A small solar panel has to be fixed in the deck of a toy rover, at the factory, without screws or wet glue.

- Panel: 37.5 × 30 × 2 mm, 3.8 g, flat back.
- Recess: 37.9 × 30.4 mm and 2.7 mm deep. The panel's top should lie 0.2 mm below the deck.
- Measured from the panel's middle, two solder pads stand 0.4 mm out of its back at 3 mm either side and 9 mm toward the rear. The recess has an opening of 12 × 6 mm under them for the leads; keep it clear.
- It sits in full sun and is handled by children.
- Two pieces a panel, so 200,000 a year.

The depths fix the thickness: 2.7 − 2 − 0.2 = 0.5 mm. Double-sided foam tape fills that gap, sticks at once and gives a little where panel or recess is not quite flat.

Two strips of 6 × 26 mm lie 13 mm either side of the middle. Each then covers 10 to 16 mm from the middle, 4 mm clear of the opening for the leads and nearly 3 mm inside the panel's edge. Together they give about 310 mm² of adhesive for a 3.8 g panel, so its weight is no issue. Hold in hot sun depends on the adhesive and needs a test.

The strips are cut from roll stock on a steel-rule die. Corners of 1 mm radius are less ready to lift than square ones. Both strips are the same, so they cannot be mixed up.

The model, in CadQuery:

```python
"""Foam tape."""

import cadquery as cq

TAPE_L = 26
TAPE_W = 6
TAPE_T = 0.5
TAPE_R = 1

result = (
    cq.Workplane("XY")
    .rect(TAPE_W, TAPE_L)
    .extrude(TAPE_T)
    .edges("|Z")
    .fillet(TAPE_R)
)
```
